Inside a robot's forearm joint, motor leads pass through a hollow shaft that turns at up to 1,400 rpm. They need a fixed lining so that they never touch it.

Take the outer face of the joint's cover as zero, and measure inward. The cover is 6 mm thick, with a 54.3 mm hole and three M4 threads on a 66 mm circle. The turning bore is 55 mm, and runs from 14 to 96. Beyond it the forearm's neck opens to 58 mm. Down the middle stands a 35 mm steel tube, held by a 76 mm flange under the same three screws. The leads lie round that tube and are up to 6.5 mm thick; they twist by ±150° as the forearm rolls, and slide a little at both ends. The lining goes in from outside. It carries no load. 400 a year.

Tube and leads need 35 + 2 × 6.5 = 48 mm, and the turning bore is 55. Everything else must share the 7 mm between them.

The bore is 50 mm. Outside, the sleeve is 53 mm where the shaft turns, 1 mm clear all round, which leaves a 1.5 mm wall. In the cover it is 54 mm, a close fit in the 54.3 mm hole, so the cover centres it. It reaches 120 mm in, 24 mm past the end of that bore, so that a twisting lead can't fall back against it.

Acetal suits the job: leads slide on it without wearing, it insulates, and it turns cleanly from bar at this thin wall. At 400 a year a mould isn't called for.

The 5 mm flange is 76 mm across, like the tube's, with three 4.5 mm holes. The bore's mouths are rounded, 3 mm at the flange and 1 mm at the thin inner end, because the leads bend over both.

The model, in CadQuery:

```python
"""Forearm sleeve."""

import math
import cadquery as cq

CLEARANCE = {3: 3.4, 4: 4.5, 5: 5.5, 6: 6.6, 8: 9, 10: 11, 12: 13.5}

SW32_BORE = 55
TUBE_FLANGE_T = 5
ELBOW_COVER_T = 6

SLEEVE_D, SLEEVE_BORE, SLEEVE_L, SLEEVE_FLANGE = SW32_BORE - 1, 50, 120, 76
SLEEVE_GAP = 1  # the sleeve is centred in the cover; beyond it, it stands so far clear of the turning pulley and wave generator

edge = 0.4  # breaks the corners that stand out
low, high = 3, 1  # the radii of the bore's lower and upper mouth

flange_r = SLEEVE_FLANGE / 2
seat_r = SLEEVE_D / 2
tube_r = SW32_BORE / 2 - SLEEVE_GAP
bore_r = SLEEVE_BORE / 2
c45 = math.sqrt(0.5)

sleeve = (
    cq.Workplane("XZ")
    .moveTo(bore_r + low, -TUBE_FLANGE_T)
    .lineTo(flange_r - edge, -TUBE_FLANGE_T)
    .lineTo(flange_r, -TUBE_FLANGE_T + edge)
    .lineTo(flange_r, -edge)
    .lineTo(flange_r - edge, 0)
    .lineTo(seat_r, 0)
    .lineTo(seat_r, ELBOW_COVER_T)
    .lineTo(tube_r, ELBOW_COVER_T)
    .lineTo(tube_r, SLEEVE_L - edge)
    .lineTo(tube_r - edge, SLEEVE_L)
    .lineTo(bore_r + high, SLEEVE_L)
    .threePointArc(
        (bore_r + high * (1 - c45), SLEEVE_L - high * (1 - c45)),
        (bore_r, SLEEVE_L - high),
    )
    .lineTo(bore_r, -TUBE_FLANGE_T + low)
    .threePointArc(
        (bore_r + low * (1 - c45), -TUBE_FLANGE_T + low * (1 - c45)),
        (bore_r + low, -TUBE_FLANGE_T),
    )
    .close()
    .revolve(360, (0, 0), (0, 1))
)

screws = (
    cq.Workplane("XY", origin=(0, 0, -TUBE_FLANGE_T - 0.1))
    .polarArray(66 / 2, -90, 360, 3)
    .circle(CLEARANCE[4] / 2)
    .extrude(TUBE_FLANGE_T + 0.3)
)

result = sleeve.cut(screws)
```
